Turns a piston's vertical stroke into the opening of two jaws. Datum: the wedge's underside z 0 and the piston axis; mm.
- Stroke 12 mm; the downward pull of 141 N closes the jaws.
- Jaw pins: hardened, 4 mm in diameter, along x. At y ±6, z 19 when closed; at y ±10, z 7 when raised. Allow 1 mm of further pull.
- Piston rod: ends in a T-slot nut DIN 508 M5 x 6, with a flange 10 x 10 x 4, a neck 5.7 wide and 8 high overall, its base at z -0.5.
- Both jaws must press equally when their workpieces differ, by up to 0.5 mm of side shift.
- Cutting can push a jaw back with 300 N.
- Room: jaw forks 10.4 wide, which start 5 mm below the pins and are open to y ±13.5 when closed, ±17.5 when raised; from z 18 up, the fingers screwed on the jaws leave only y ±11.8 when raised; pocket 36 long in y; 25 high.
- Greased, some coolant. 200 a year.

The pins move 4 mm for 12 mm of stroke, so the two slots lean 1:3, further apart at the foot. They are 4.1 mm wide and run on 1 mm for the extra pull and 0.5 mm at the other end.

Equal pressure comes from letting the plate float. Its T-slot is 1 mm wider than the nut at neck and flange, so it shifts 0.5 mm each way until both pins push alike. About 2 mm of metal stays between the nut's room and each slot.

The plate is 10 mm thick for the forks and 24.5 mm high. It tapers from 30 mm at the foot to 18 mm at the top, following the slots.

Pins slide under load in these slots every cycle. So it is 16MnCr5: milled, case-hardened where the slots bear, and ground on both flanks.

The model, in build123d:

```python
"""Wedge."""

from build123d import *

RUN = 0.05
LEAD = 0.5
RESERVE = 1
GRIP_STROKE, JAW_STROKE = 12, 4
RAMP = JAW_STROKE / GRIP_STROKE
WEDGE_T = 10
WEDGE_H = 24.5
WEDGE_FOOT = 15
WEDGE_KNEE = 7.5
WEDGE_TOP = 9
WEDGE_R = 2
NUT_W, NUT_NECK, NUT_H, NUT_FLANGE_T, NUT_DROP = 10, 5.7, 8, 4, 0.5  # DIN 508 M5 x 6, on the rod's stud
FLOAT = 0.5  # the wedge slides so far each way on its nut, until both jaws press alike
CAM_SLOT_W, CAM_LOW = 4.1, 7
JAW_PIN_Y = 6
UP = (0, 0, 1)
BOTH = (-1, 1)


def rounded(corners):
    """A polygon from (x, y, radius) corners."""
    with BuildSketch() as sketch:
        with BuildLine():
            Polyline(*[c[:2] for c in corners], close=True)
        make_face()
        for x, y, radius in corners:
            if radius:
                fillet(sketch.vertices().sort_by_distance((x, y, 0))[0], radius)
    face = sketch.sketch.face()
    return face if face.normal_at().Z > 0 else -face


def oblong(x0, x1, y0, y1, radius=0):
    return rounded([(x0, y0, radius), (x1, y0, radius), (x1, y1, radius), (x0, y1, radius)])


def prism(face, z0, z1, mode=Mode.ADD):
    extrude(Pos(0, 0, z0) * face, z1 - z0, dir=UP, mode=mode)


def block(x0, x1, y0, y1, z0, z1, mode=Mode.ADD):
    prism(oblong(x0, x1, y0, y1), z0, z1, mode)


def wedge_outline():
    half = [(WEDGE_FOOT, 0, WEDGE_R), (WEDGE_FOOT, WEDGE_KNEE, WEDGE_R), (WEDGE_TOP, WEDGE_H, WEDGE_R)]
    return Plane.YZ * rounded(half + [(-y, z, r) for y, z, r in reversed(half)])


def cam_slot(s):
    """A slanted slot that is a little longer than the pin's travel at both ends."""
    low, high = -LEAD, GRIP_STROKE + RESERVE
    ends = [Vector(s * (JAW_PIN_Y + JAW_STROKE - RAMP * z), CAM_LOW + z) for z in (low, high)]
    with BuildSketch() as slot:
        SlotCenterPoint((ends[0] + ends[1]) / 2, ends[1], CAM_SLOT_W)
    return Plane.YZ * slot.sketch.face()


NUT_GAP, NUT_ROOM_W, NUT_ROOM_H = NUT_NECK + 2 * FLOAT, NUT_W + 2 * FLOAT, NUT_FLANGE_T + 2 * RUN
NUT_ROOM_Z = NUT_H - NUT_FLANGE_T - NUT_DROP - RUN

with BuildPart() as wedge:
    extrude(wedge_outline(), WEDGE_T / 2, both=True)
    for s in BOTH:
        extrude(cam_slot(s), WEDGE_T, both=True, mode=Mode.SUBTRACT)
    block(-WEDGE_T, WEDGE_T, -NUT_GAP / 2, NUT_GAP / 2, 0, NUT_ROOM_Z, Mode.SUBTRACT)  # T-slot for DIN 508 M5 x 6, widened by the float
    block(-WEDGE_T, WEDGE_T, -NUT_ROOM_W / 2, NUT_ROOM_W / 2, NUT_ROOM_Z, NUT_ROOM_Z + NUT_ROOM_H, Mode.SUBTRACT)

result = wedge.part
```
